A transformer has sixteen screw connections, and this is the metal piece in each: 640,000 a year. In eight of them it takes the current from a clamped wire down to a soldered winding lead; the others are spares.

Take the screw's axis and the plastic deck as datum. A threaded brass insert, 4.8 mm in diameter, lies flush in the deck on that axis. The screw has a 3.5 mm thread and is tightened to 0.9 N m. Walls stand 5.45 mm either side of the axis.

Behind the axis, centred at 5 mm, a slot of 1.2 x 5.2 mm passes down through the plastic, which ends 8.8 mm below the deck. The piece must be locked there, since the screw may be removed.

At the eight, resin starts 11.6 mm below the deck. The spares sit on a deck 14.1 mm higher, 25.7 mm above the resin, and have no solder joint. The solder joint has to lie at least 3 mm under the resin's surface.

Current is 0.83 A, or 10 A for a moment in a fault. The cabinet may be damp. A wire may pull with 50 N.

At this volume a progressive die is the obvious route: one strip of 1 mm C260 brass, pierced, notched and bent once, then nickel-plated against damp. This brass bends to the 0.8 mm inside radius and solders well.

The plate is 10.4 mm wide, 0.25 mm short of the wall on each side. The tail stops it from turning: with 0.1 mm of play a side in the slot, it touches after about 1 degree, the plate's shoulders only after about 6. The plate covers the insert, and its 3.7 mm hole is smaller than the insert. The screw therefore clamps brass on brass and doesn't draw the insert out of the plastic. The hole's edge stays 1.85 mm clear of the bend.

The tail is 5 mm wide through the slot. Just under the plastic its shoulders are staked out to 6.5 mm, which catches 0.65 mm a side. Below that it narrows to 3.2 mm, with a 1.2 mm solder eye at 16 mm depth, 4.4 mm into the resin at the eight; the spares' tails end in air. The section beside the eye is (3.2 - 1.2) x 1 = 2 mm2, or 5 A/mm2 in a fault.

The model, in FreeCAD:

```python
"""Terminal."""

import math

import FreeCAD as App
import Part
from FreeCAD import Vector

WELL_DEPTH, WELL_FLOOR = 7.6, 1.2  # a closed well for each nut and the tip of its screw
BOSS_H = WELL_DEPTH + WELL_FLOOR
TERMINAL_T, TERMINAL_W, TERMINAL_NOSE, TERMINAL_IN, TERMINAL_OUT, TERMINAL_BEND = 1, 10.4, 7.6, 3.2, 3.3, 0.8
TAIL_X, TAIL_W, TAIL_L, TIP_W, EYE, EYE_Z = 5, 5, 17.6, 3.2, 1.2, 16
SHOULDER_H, STAKED_W, SCREW_HOLE = 1.5, 6.5, 3.7


def outline(corners):
    """A face through corners (u, v) or (u, v, radius)."""
    points = [Vector(c[0], c[1], 0) for c in corners]
    bends = []
    for i, corner in enumerate(corners):
        p = points[i]
        if len(corner) == 2:
            bends.append((p,))
            continue
        radius = corner[2]
        a = (points[i - 1] - p).normalize()
        b = (points[(i + 1) % len(points)] - p).normalize()
        half = a.getAngle(b) / 2
        reach = radius / math.tan(half)
        middle = p + (a + b).normalize() * (radius / math.sin(half) - radius)
        bends.append((p + a * reach, middle, p + b * reach))
    edges = []
    for i, bend in enumerate(bends):
        edges.append(Part.LineSegment(bends[i - 1][-1], bend[0]).toShape())
        if len(bend) == 3:
            edges.append(Part.Arc(*bend).toShape())
    return Part.Face(Part.Wire(edges))


def plate_corners():
    """One edge of the terminal's plate as (x, half width): its shoulders stand 0.25 clear of the walls beside them."""
    return [(TERMINAL_OUT, TERMINAL_NOSE / 2), (0, TERMINAL_W / 2, 1), (-TERMINAL_IN, TERMINAL_W / 2, TERMINAL_T / 2), (-TERMINAL_IN, TAIL_W / 2)]


def tail_corners(width):
    """One edge of the terminal's tail as (half width, depth under the deck), with its shoulders spread to that width."""
    shoulder = BOSS_H + SHOULDER_H * (TAIL_W - TIP_W) / (width - TIP_W)
    spread = [(TAIL_W / 2, BOSS_H), (width / 2, BOSS_H)] if width > TAIL_W else []
    return [(TAIL_W / 2, TERMINAL_BEND + TERMINAL_T), *spread, (width / 2, shoulder), (TIP_W / 2, shoulder), (TIP_W / 2, TAIL_L, 1)]


def strip_corners(depth):
    """The section of the terminal's bent strip in x and z, from the screw down the tail to that depth."""
    outer, inner = -TAIL_X - TERMINAL_T / 2, -TAIL_X + TERMINAL_T / 2
    return [(0, 0), (0, TERMINAL_T), (outer, TERMINAL_T, TERMINAL_BEND + TERMINAL_T), (outer, -depth), (inner, -depth), (inner, 0, TERMINAL_BEND)]


width = STAKED_W

plate, tail = plate_corners(), tail_corners(width)

terminal = outline(plate + [(x, -y, *r) for x, y, *r in plate[::-1]]).extrude(Vector(0, 0, TERMINAL_T))

strip = outline(strip_corners(tail[0][1])).extrude(Vector(0, 0, TAIL_W))
strip.Placement = App.Placement(Vector(0, TAIL_W / 2, 0), App.Rotation(Vector(1, 0, 0), 90))
terminal = terminal.fuse(strip).removeSplitter()

blade = outline([(-y, -z, *r) for y, z, *r in tail] + [(y, -z, *r) for y, z, *r in tail[::-1]]).extrude(Vector(0, 0, TERMINAL_T))
blade = blade.cut(Part.makeCylinder(EYE / 2, TERMINAL_T, Vector(0, -EYE_Z, 0)))  # solder eye
blade.Placement = App.Placement(Vector(-TAIL_X - TERMINAL_T / 2, 0, 0), App.Rotation(Vector(1, 1, 1), 120))  # x to y, y to z
terminal = terminal.fuse(blade).removeSplitter()

terminal = terminal.cut(Part.makeCylinder(SCREW_HOLE / 2, 3 * TERMINAL_T, Vector(0, 0, -TERMINAL_T)))

result = terminal
Part.show(result)
```
